Inside an RJ45 socket, eight spring contacts must be held as one unit that goes into the housing from behind. Datum: board's top face, port's middle, socket's front face; mm.
- Housing pocket: 10.4 wide, y 1.8 to 18.3, up to z 6.0. Rail slots, 11.8 wide, z 4.4 to 5.9, end at y 11.5. At each side a fixed bar, y 11 to 12.2, has its underside at z 6.1. The bars stand 7.9 apart; between them, up to the contacts' guides, and before and behind them the pocket is open above.
- Contacts: strip 0.45 thick, 0.66 wide, bent at an inside radius of 0.9, with 0.79 barbs, pitch 1.02. Alternate ones lie at z 0.9 (barb from y 4.9, tail down at y 7.1) and z 2.35 (barb from y 7.4, tail at y 9.64).
- The 0.46 wide arms rise rearward. At y 11.5 their undersides rest at z 8.1, and a plug lowers them by up to 1.3. The housing guides them there only above z 7.6.
- V-0; must stand soldering.
- 720,000 a year.

The contacts are loaded from above, so all grooves open upward. Each is 0.7 wide, which grips the 0.79 barb, and turns down into a hole for the tail. Two steps put the grooves at z 0.9 and 2.35. The corner under the contact's bend is rounded to the strip's own inside radius of 0.9: a plain 0.54 bevel would leave two edges that reach 0.07 into the strip. The tail's hole is 0.5 from front to rear, as one of 0.45 would leave the strip no play.

At the rear, rails 11.6 wide run into the housing's slots and stop at y 11.5. Two side arms, 0.8 square and about 7.3 long, carry hooks up to z 6.6. They duck 0.5 under the bar and spring up in front of it. The strain is about 1.5 x 0.8 x 0.5 / 7.3² = 1.1%, which PBT with 30% glass should bear for one fitting.

A second comb rises to z 7.5 and takes over the arms as they leave the housing's guides. Its slot floors at 6.5 stop an arm after 1.6, just beyond a plug's stroke. The teeth are only 1 long, so that they fill in the mould.

The model, in CadQuery:

```python
"""Contact insert."""

import cadquery as cq

STOP_Y = 8.6
PIN_PITCH = 1.02
COMB_Y = (11, 12.2)
LOWER_COMB_Z = 6.5
COMB_H, COMB_SLOT = 1, (0.56, 0.72)  # a slot's depth, and its width at root and mouth
INSERT_W = 10.2
INSERT_Y = (2, 18.2)
INSERT_H = 5.8
INSERT_WALL = 0.8
RAIL_W, RAIL_Y, RAIL_Z, GROOVE_W, GROOVE_H = 11.6, 11.5, 4.5, 0.7, 0.5
SNAP_ROOT, SNAP_T, SNAP_Y, SNAP_Z = 3.4, 0.8, COMB_Y[0] - 0.25, 6.6
CONTACT_T = 0.45
CONTACT_R = 0.9
RUN_Z = (0.9, 2.35)
GRIP_Y = (4.9, 7.4)
TAIL_Y = (7.1, 9.64)
TAIL_HOLE = 0.5  # from front to rear, with 0.05 of play behind the strip
PINS = [((3.5 - i) * PIN_PITCH, TAIL_Y[i % 2]) for i in range(8)]  # contacts 1 to 8
COMB_W = 2 * PINS[0][0] + COMB_SLOT[0]


def block(w, y0, y1, z0, z1):
    """A block w wide, centred on x, from y0 to y1 and from z0 to z1."""
    return cq.Workplane("XY", origin=(0, y0, z0)).box(w, y1 - y0, z1 - z0, centered=(True, False, False))


def comb_slots(root, rise):
    """A slot for each contact, with its mouth so far over its root."""
    slots = cq.Workplane("XZ", origin=(0, RAIL_Y, 0))
    r, m = COMB_SLOT[0] / 2, COMB_SLOT[1] / 2
    for x, _ in PINS:
        slots = slots.polyline([(x + r, root), (x + m, root + rise), (x - m, root + rise), (x - r, root)]).close()
    return slots.extrude(-INSERT_WALL)


(front, rear), channel = INSERT_Y, INSERT_W - 2 * INSERT_WALL
insert = block(INSERT_W, RAIL_Y, rear, 0, INSERT_H).union(block(RAIL_W, RAIL_Y, rear, RAIL_Z, INSERT_H))

# two arms that duck under the housing's bar and snap up before it
arms = (
    cq.Workplane("YZ")
    .polyline([(front, 0), (SNAP_ROOT, 0), (SNAP_ROOT, RAIL_Z), (SNAP_Y, RAIL_Z), (SNAP_Y, SNAP_Z), (SNAP_Y - 0.5, SNAP_Z),
               (STOP_Y, RAIL_Z + SNAP_T), (front, RAIL_Z + SNAP_T)])
    .close()
    .extrude(INSERT_W / 2, both=True)
    .cut(block(channel, front, RAIL_Y, 0, SNAP_Z))
)
insert = (
    insert.union(block(channel, front, RAIL_Y, 0, INSERT_WALL))
    .union(arms)
    .cut(block(channel, RAIL_Y + INSERT_WALL, rear + 1, RUN_Z[0] + GROOVE_H, INSERT_H + 1))
)

# the lower comb, which also stops a contact that is pressed too far
comb = block(COMB_W, RAIL_Y, RAIL_Y + INSERT_WALL, INSERT_H, LOWER_COMB_Z + COMB_H)
insert = insert.union(comb.cut(comb_slots(LOWER_COMB_Z, COMB_H)))

for y, z in zip(GRIP_Y, RUN_Z):  # the two steps
    insert = insert.union(block(channel, y, RAIL_Y, 0, z + GROOVE_H))

middle = (1 - 0.5 ** 0.5) * CONTACT_R  # from the sharp corner to the middle of its round, along y and z
for n, (x, y) in enumerate(PINS):  # a groove for each contact, which turns down round its bend into a hole for its tail
    inner, outer, start, z = y - CONTACT_T / 2, y - CONTACT_T / 2 + TAIL_HOLE, GRIP_Y[n % 2], RUN_Z[n % 2]
    groove = (
        cq.Workplane("YZ", origin=(x, 0, 0))
        .polyline([(inner, -1), (outer, -1), (outer, z + GROOVE_H), (start, z + GROOVE_H),
                   (start, z), (inner - CONTACT_R, z)])
        .threePointArc((inner - middle, z - middle), (inner, z - CONTACT_R))
        .close()
        .extrude(GROOVE_W / 2, both=True)
    )
    insert = insert.cut(groove)

result = insert
```
